Between a robot's roll drive and its forearm sits a flange that lets the forearm come off as a unit. Design that flange for 300 robots a year.

Heights count from the face of the drive's collar. The collar is 164 mm across, with a 116 mm recess, six M8 threads on 146 mm starting at 30°, and a 5 mm pin at 0° on the same circle.

The forearm's joint face is at +16 mm. It has an 82 mm bore, 10 mm deep, ten M6 threads on 98 mm starting at 18°, and a 5 mm pin at 0° on that circle. The forearm is 120 mm across here, so the M8 screws can be reached beside it; the M6 screws can't be reached once it is mounted.

The joint bears 900 N m of bending and 245 N m of twist. Cables pass through a 25 mm tube in the middle. Coolant mist must stay out at the forearm. A 4 mm zero mark is wanted at 180°, 10 mm up.

Two bolt circles decide this part. The M6 screws enter from the collar's side and are fitted first, on the bench, so their heads are sunk 7 mm and vanish in the collar's recess. The M8 screws enter from the front, outside the forearm, and hold the finished unit.

Bending loads the worst M6 screw with 4 × 900 / (10 × 0.098) = 3.7 kN and the worst M8 with 4.1 kN, both well below their preload. C45 bears the heads on a disc only 16 mm thick.

The part is turned, with a spigot on each face: 4 mm long for the collar, and 9 mm long for the forearm. The longer one carries an O-ring groove 2.5 mm wide and 1.6 mm deep, so it centres the forearm and seals its bore at once. The ring doesn't cover the M6 holes: they lie outside it and run through the disc, so mist in the joint could creep past the screw heads into the collar's recess and on to the cables. Each M6 head is therefore ringed with sealant on the bench once it is tight, which fills the 0.5 mm gap between the 10 mm head and its 11 mm counterbore. These rings stay whole when the forearm comes off as a unit, and are renewed only if an M6 screw is undone. The collar's joint has no O-ring, and is set on flange sealant. The pin holes only fix the angle. A 70 mm bore saves weight and leaves the cables room. The disc is drilled and reamed from both sides.

The part in CadQuery (millimetres):

```python
"""Forearm flange."""

import math
import cadquery as cq

LEAD_IN = 0.5
PLAY, WIDE_PLAY = 0.03, 0.08  # PLAY is taken off a spigot and added to the collar pin's hole, WIDE_PLAY is added to the forearm pin's hole
CLEAR = {3: 3.4, 4: 4.5, 5: 5.5, 6: 6.6, 8: 9, 10: 11, 12: 13.5}
SINK = {4: 8, 5: 10, 6: 11, 8: 15, 10: 18, 12: 20}  # counterbores
POINT = 140  # carbide drills
O_RINGS = {"forearm": 78}  # bores
CORD, CORD_GROOVE, GROOVE_WIDTH = 2, 1.6, 2.5
BARREL_R = 82
COLLAR_FRONT, COLLAR_PCD, COLLAR_PILOT = -274, 146, 116
MARKS_AT, MARK_D, MARK_DEEP = (-244, -264, -284), 4, 2  # three dots on barrel, collar and forearm flange stand in a row at the zero of axis 4
FOREARM_FLANGE_THICK = 16
FOREARM_PCD = 98
FOREARM_PILOT, FOREARM_SPIGOT, FOREARM_FLANGE_BORE, FOREARM_RING_AT = O_RINGS["forearm"] + 2 * CORD, 9, 70, 3  # a spigot with an O-ring centres and seals the forearm


def spin(profile):
    """Revolves a profile of (radius, height) about the z axis."""
    return cq.Workplane("XZ").polyline(profile).close().revolve(360, (0, 0, 0), (0, 1, 0))


def drilled(d, depth):
    """A blind hole going down from the origin."""
    point = d / 2 / math.tan(math.radians(POINT / 2))
    return spin([(0, 0), (d / 2, 0), (d / 2, -depth), (0, -depth - point)])


def reamed(d, depth):
    """A blind reamed hole going down from the origin, with its deeper drill hole."""
    return drilled(round(d - 0.2, 1), depth + 1.5).union(cq.Workplane("XY").circle(d / 2).extrude(-depth))


def rising(r, z, c=LEAD_IN):
    """Going up the outside: a chamfered corner where a face ends at the radius r."""
    return [(r - c, z), (r, z + c)]


def ending(r, z, c=LEAD_IN):
    """Going up the outside: a chamfered corner where the side of radius r ends in a face."""
    return [(r, z - c), (r - c, z)]


def entering(r, z, c=LEAD_IN):
    """Going down the inside: the chamfered mouth of a bore."""
    return [(r + c, z), (r, z - c)]


def leaving(r, z, c=LEAD_IN):
    """Going down the inside: the chamfered lower mouth of a bore."""
    return [(r, z + c), (r + c, z)]


FLANGE_SPIGOT, FLANGE_SUNK, FLANGE_FRONT = -4, 6, FOREARM_FLANGE_THICK + FOREARM_SPIGOT
FOREARM_FLANGE_PROFILE = [
    *rising((COLLAR_PILOT - PLAY) / 2, FLANGE_SPIGOT),
    ((COLLAR_PILOT - PLAY) / 2, 0),
    *rising(BARREL_R, 0),
    *ending(BARREL_R, FOREARM_FLANGE_THICK, 1),
    ((FOREARM_PILOT - PLAY) / 2, FOREARM_FLANGE_THICK),
    *ending((FOREARM_PILOT - PLAY) / 2, FLANGE_FRONT),
    *entering(FOREARM_FLANGE_BORE / 2, FLANGE_FRONT),
    *leaving(FOREARM_FLANGE_BORE / 2, FLANGE_SPIGOT),
]

ring_groove = (
    cq.Workplane("XY", origin=(0, 0, FOREARM_FLANGE_THICK + FOREARM_RING_AT))
    .circle(FOREARM_PILOT / 2)
    .circle(FOREARM_PILOT / 2 - CORD_GROOVE)
    .extrude(GROOVE_WIDTH)
)
flange = spin(FOREARM_FLANGE_PROFILE).cut(ring_groove)

# collar screw holes
front = cq.Workplane("XY", origin=(0, 0, FOREARM_FLANGE_THICK))
flange = (
    flange.copyWorkplane(front)
    .polarArray(COLLAR_PCD / 2, 30, 360, 6)
    .cboreHole(CLEAR[8], SINK[8] - 1, FLANGE_SUNK)
)

# forearm pin hole: its pin only clocks the forearm
flange = flange.cut(reamed(5 + WIDE_PLAY, 8).translate((FOREARM_PCD / 2, 0, FOREARM_FLANGE_THICK)))

# forearm screw holes, outside the O-ring: each head is ringed with sealant
rear = cq.Workplane(cq.Plane(origin=(0, 0, FLANGE_SPIGOT), xDir=(1, 0, 0), normal=(0, 0, -1)))
flange = (
    flange.copyWorkplane(rear)
    .polarArray(FOREARM_PCD / 2, 18, 360, 10)
    .cboreHole(CLEAR[6], SINK[6], 7)
)

# collar pin hole
collar_pin_hole = reamed(5 + PLAY, 8).rotate((0, 0, 0), (1, 0, 0), 180)
flange = flange.cut(collar_pin_hole.translate((COLLAR_PCD / 2, 0, 0)))

# zero mark
zero_mark = drilled(MARK_D, MARK_DEEP).rotate((0, 0, 0), (0, 1, 0), -90)
flange = flange.cut(zero_mark.translate((-BARREL_R, 0, COLLAR_FRONT - MARKS_AT[2])))

result = flange
```
